On a sewer crawler's lift, two thin links keep the camera's carrier level, and this pin is the upper pivot of one of them: 300 a year, in sewage, with up to 270 N across it in normal use. From the carrier's side face outward, the link's flanged bush, 8 mm in bore, lies between 25 and 29 mm, and a washer held by an M4 screw keeps it on; inward, the carrier offers an M8 thread from 2.5 to 9 mm deep behind an 8.6 mm port for a 6 x 1.5 O-ring, since there is gas inside. A lift arm swings past between 7.5 and 24.5 mm from the face and comes within 7.5 mm of the pin's axis.

The load sits 27.5 mm out on a pin held at one end, so bending decides: 270 N × 27.5 mm = 7.4 N m at the face. The weakest section there is the 6.2 mm relief in which the O-ring lies. I don't let it bend. A 16 mm collar clamps against the carrier, and about 3 kN of tightening keeps it from lifting, which is 100 MPa in the relief.

Beyond the collar the shank is 12 mm. That passes the arm with 1.5 mm to spare, and at its root it sees 5.7 N m, or 34 MPa.

The journal is 7.96 mm across and 4.3 mm long, so the 4 mm bush keeps 0.3 mm of end play when the washer is tight. Two flats 14 mm apart in the collar take a thin spanner, 4 mm thick at most: they are 4.4 mm wide between the collar's rims, and a common 14 mm spanner is about 6 mm thick.

The pin is turned from 316 bar, which stands sewage and salt without a coating that the bush would wear off.

The part in CadQuery (millimetres):

```python
"""Link pin."""

import cadquery as cq

SIDES = (1, -1)
LEAD_IN = 0.5
ARM_X = 35.5
LINK_X = 54
LINK_T = 3
CARRIER_X = 28
PIN_RELIEF = 2.5
PIN_NECK = 6.2


def tap(m, pitch, depth):
    """A blind thread, with the tap drill's run-out under it."""
    core, drilled = m - pitch, depth + 1.6 * pitch
    return (
        cq.Workplane("XZ")
        .polyline([(0, 0), (m / 2, 0), (m / 2, -depth), (core / 2, -depth), (core / 2, -drilled), (0, -drilled - 0.3 * core)])
        .close()
        .revolve(360, (0, 0), (0, 1))
    )


JOURNAL_R, COLLAR_END, LINK_SHOULDER = 3.98, ARM_X - 1.1, LINK_X - 1.1
LINK_PIN_END = LINK_X + LINK_T + 0.2
start, relief = CARRIER_X - 9, CARRIER_X - PIN_RELIEF
flats = 14

# A pivot that screws into the carrier's side with M8, with an O-ring in the thread's relief; z is the distance from the crawler's middle.
pin = (
    cq.Workplane("XY", origin=(0, 0, start))
    .circle(4)
    .extrude(relief - start)
    .faces("<Z")
    .edges()
    .chamfer(0.8)
    .faces(">Z")
    .workplane()
    .circle(PIN_NECK / 2)
    .extrude(PIN_RELIEF)
    .faces(">Z")
    .workplane()
    .circle(8)
    .extrude(COLLAR_END - CARRIER_X)
    .edges(cq.selectors.RadiusNthSelector(-1))
    .chamfer(0.3)
    .faces(">Z")
    .workplane()
    .circle(6)
    .extrude(LINK_SHOULDER - COLLAR_END)
    .faces(">Z")
    .edges()
    .chamfer(0.3)
    .faces(">Z")
    .workplane()
    .circle(JOURNAL_R)
    .extrude(LINK_PIN_END - LINK_SHOULDER)
    .faces(">Z")
    .edges()
    .chamfer(LEAD_IN)
)

pin = pin.cut(tap(4, 0.7, 8.2).translate((0, 0, LINK_PIN_END)))

# for a spanner
pin = pin.cut(
    cq.Workplane("XY", origin=(0, 0, CARRIER_X + 3.2))
    .pushPoints([(s * (flats / 2 + 5), 0) for s in SIDES])
    .box(10, 20, 4.4)
)

result = pin
```
